A steel plate with a flat brim, 102.4 mm across and 2.6 mm thick, closes a spinning oil room, and this seal bridges from the brim to the piston's 104.8 mm bore round it. The piston slides 2.6 mm along the seal, and at 7,000 rpm the oil below the brim reaches 0.56 MPa at the bore, at 80 to 120 °C. Only a few hundred newtons are left to return the piston, so drag counts; from the brim's underside, the bore is smooth for at least 5 mm down, and the yearly need is 300,000.

Drag and leakage pull in opposite directions here, so I let the oil do the pressing. The lip points down into the room and stands only 0.5 mm into the bore when free. It is 3 mm long and about 1.1 mm thick at its root. At rest it touches lightly, and as speed raises the pressure, the oil spreads it.

The material is FKM, for the hot fluid, vulcanised to the brim. A 1 mm skin under the brim, from radius 48 mm outward, gives the bond area and joins a band round the steel edge. That band stops 0.2 mm short of the bore, so the 1.2 mm gap beside the steel is mostly filled behind the lip. The mould parts at the tip, where the lip ends in a small flat.

CAD program (CadQuery, mm):

```python
"""Balance seal. A lip round the balance plate's brim, which runs in the piston's skirt.

z = 0 is the top of the plate's raised middle, 24.8 mm above the brim's underside.
"""

import cadquery as cq

CYLINDER_R = 57
FLOOR_T = 2  # wall of the drum in which the piston slides
BORE_R = CYLINDER_R - FLOOR_T
PISTON_T = 2
SKIRT_R = BORE_R - 0.6
CHAMBER_R = SKIRT_R - PISTON_T
BALANCE_T = 2.6
BRIM_R = CHAMBER_R - 1.2
BRIM_Z = -22.2
BRIM_UNDER = BRIM_Z - BALANCE_T
SKIN_T, LIP_BITE, HEEL_GAP = 1, 0.5, 0.2
LIP = [(HEEL_GAP, 0), (-LIP_BITE, -3), (0.3, -3.3), (1.3, 0)]  # heel, tip, end, root: away from the bore, down from the root
BOND_R = 48
BALANCE_LIP = [(CHAMBER_R - away, BRIM_UNDER - SKIN_T + z) for away, z in LIP]

seal = (
    cq.Workplane("XZ")
    .polyline([
        (BOND_R, BRIM_UNDER),
        (BRIM_R, BRIM_UNDER),
        (BRIM_R, BRIM_Z),
        (CHAMBER_R - HEEL_GAP, BRIM_Z),
        *BALANCE_LIP,
        (BOND_R, BRIM_UNDER - SKIN_T),
    ])
    .close()
    .revolve(360, (0, 0, 0), (0, 1, 0))
)

result = seal
```
